Design the floor of an ice machine that stands on a bin's rim. Datum: cabinet's left front bottom corner, x right, y back, z up.

- Deck top at z 27.
- Corner posts of 1.5 mm sheet lap it outside, with outer faces at x 5 and 1316, y 20 and 636. Fixings: front x 50 and 1283, z 9 and 18; left y 45, 580, 615 and right y 45, 606, 622, all z 14.
- Partition: x 449, y 200, 380, 600; front x 456, z 14.
- Rear plate: x 1085 and 1245, z 14.
- Accumulator: x 381.5, y 493 and 617.
- Compressor, 42 kg, on four M8 bolts 190.5 mm square about x 150, y 500. They also pass through two channels of 1.5 mm stainless, 40 mm wide and 25.5 mm deep, spot-welded under the deck at x 54.75 and 245.25, from y 38 to 618.
- Cubes 30 to 36 mm across fall through x 477 to 1253, y 30 to 125; none may lodge.
- A sensor cable in a 16 mm bushing at x 420, y 300.

The machine weighs about 226 kg wet. Food area, always damp. 1,500 a year.

Ice passes through this part and it stays wet, so it is 304 stainless, 1.5 mm thick, laser-cut and bent. The deck has flanges turned down 27 mm on all four sides, which stiffen it and carry the weight to the bin. The front and rear flanges turn in by another 14 mm, so the long edges bear on a lip and not on a cut edge. The flanges stiffen only the edges: under the 42 kg compressor the bare deck would sag by some millimetres, so the two channels welded beneath its bolts are needed to stiffen it there.

The outside measures 1308 by 613 mm, one post thickness inside the post faces, so the posts lap it and screw in from outside. Flanges stop 3.5 mm short of the corners to leave the bends free.

The ice opening is 776 by 96 mm. In front of it remain 8.5 mm of deck, and the lip below reaches 5.5 mm further back; neither can hold a 30 mm cube. Screw holes are 3.4 mm pilots for 4.2 mm tapping screws. The compressor bolts get 9 mm holes, and the cable bushing its 16 mm hole.

CAD program (FreeCAD, mm):

```python
"""Base."""

import FreeCAD as App
import Part
from FreeCAD import Vector

W = 1321
D = 638
SKIN, FRAME = 1, 1.5  # sheet thicknesses, each bent at its own thickness
RELIEF = 0.5  # a flange stops this far short of the next bend
STAINLESS_PILOT = 3.4
X0, X1, Y0, Y1 = 5, W - 5, 20, D - 2  # outer faces of the corner posts
DECK = 27
MID = 865  # middle of the ice chambers
SHAFT = 388
SILL_Y = 30
SHAFT_Y = 125
COMPRESSOR_AT = (150, 500)
COMPRESSOR_FEET = 190.5
ACCUMULATOR_Y = 555
ACCUMULATOR_PORTS = 33
RISER_X = 365
GROMMET_HOLE = 16
DECK_CABLE = (420, 300)

LEFT_POST_SCREWS = [(50, 9), (50, 18)]
RIGHT_POST_SCREWS = [(1283, 9), (1283, 18)]
LEFT_FOOT_SCREWS = [(y, 14) for y in (45, 580, 615)]
RIGHT_FOOT_SCREWS = [(y, 14) for y in (45, 606, 622)]
UPRIGHT_SCREWS = [(456, 14)]
PARTITION_SCREWS = [(449, y) for y in (200, 380, 600)]
PLATE_SCREWS = [(x, 14) for x in (1085, 1245)]
ACCUMULATOR_SCREWS = [(RISER_X + ACCUMULATOR_PORTS / 2, ACCUMULATOR_Y + y) for y in (-62, 62)]

X, Y, Z = Vector(1, 0, 0), Vector(0, 1, 0), Vector(0, 0, 1)


def block(xs, ys, zs):
    return Part.makeBox(xs[1] - xs[0], ys[1] - ys[0], zs[1] - zs[0], Vector(xs[0], ys[0], zs[0]))


def between(ends, t):
    """The span of a flange between two bends."""
    return ends[0] + 2 * t + RELIEF, ends[1] - 2 * t - RELIEF


def edges_along(shape, axis):
    return [e for e in shape.Edges if e.tangentAt(e.FirstParameter).cross(axis).Length < 1e-6]


def round_all(shape, radius):
    """Round the four edges along X."""
    return shape.makeFillet(radius, edges_along(shape, X))


def round_top(shape, radius):
    """Round the two upper edges along Y."""
    return shape.makeFillet(radius, [e for e in edges_along(shape, Y) if e.CenterOfMass.z > DECK / 2])


xs, ys = (X0 + FRAME, X1 - FRAME), (Y0 + FRAME, Y1 - FRAME)
inner_xs, inner_ys = (xs[0] + FRAME, xs[1] - FRAME), (ys[0] + FRAME, ys[1] - FRAME)
across, along = between(xs, FRAME), between(ys, FRAME)

# deck with the front and rear flanges and their lips
base = round_all(block(across, ys, (0, DECK)), 2 * FRAME)
base = base.cut(round_all(block(across, inner_ys, (FRAME, DECK - FRAME)), FRAME))
base = base.cut(block(across, (ys[0] + 14, ys[1] - 14), (0, FRAME)))

# deck with the side flanges
sides = round_top(block(xs, along, (0, DECK)), 2 * FRAME)
sides = sides.cut(round_top(block(inner_xs, along, (0, DECK - FRAME)), FRAME))
base = base.fuse(sides).removeSplitter()

# the ice drops through here; the sill is too narrow for a cube to stay on
base = base.cut(block((MID - SHAFT, MID + SHAFT), (SILL_Y, SHAFT_Y + SKIN + 0.2), (DECK - 2, DECK)))

# screw holes in the flanges
pilot = STAINLESS_PILOT / 2
holes = [
    Part.makeCylinder(pilot, 9, Vector(x, Y0, z), Y)
    for x, z in LEFT_POST_SCREWS + RIGHT_POST_SCREWS + UPRIGHT_SCREWS
]
holes += [Part.makeCylinder(pilot, 9, Vector(x, Y1, z), -Y) for x, z in PLATE_SCREWS]
holes += [Part.makeCylinder(pilot, 9, Vector(X0, y, z), X) for y, z in LEFT_FOOT_SCREWS]
holes += [Part.makeCylinder(pilot, 9, Vector(X1, y, z), -X) for y, z in RIGHT_FOOT_SCREWS]

# holes in the deck
holes += [
    Part.makeCylinder(pilot, 9, Vector(x, y, DECK + 1), -Z)
    for x, y in PARTITION_SCREWS + ACCUMULATOR_SCREWS
]
holes += [
    Part.makeCylinder(9 / 2, 9, Vector(COMPRESSOR_AT[0] + dx, COMPRESSOR_AT[1] + dy, DECK + 1), -Z)
    for dx in (-COMPRESSOR_FEET / 2, COMPRESSOR_FEET / 2)
    for dy in (-COMPRESSOR_FEET / 2, COMPRESSOR_FEET / 2)
]
holes.append(Part.makeCylinder(GROMMET_HOLE / 2, 9, Vector(*DECK_CABLE, DECK + 1), -Z))
base = base.cut(holes)

result = base
Part.show(result)
```
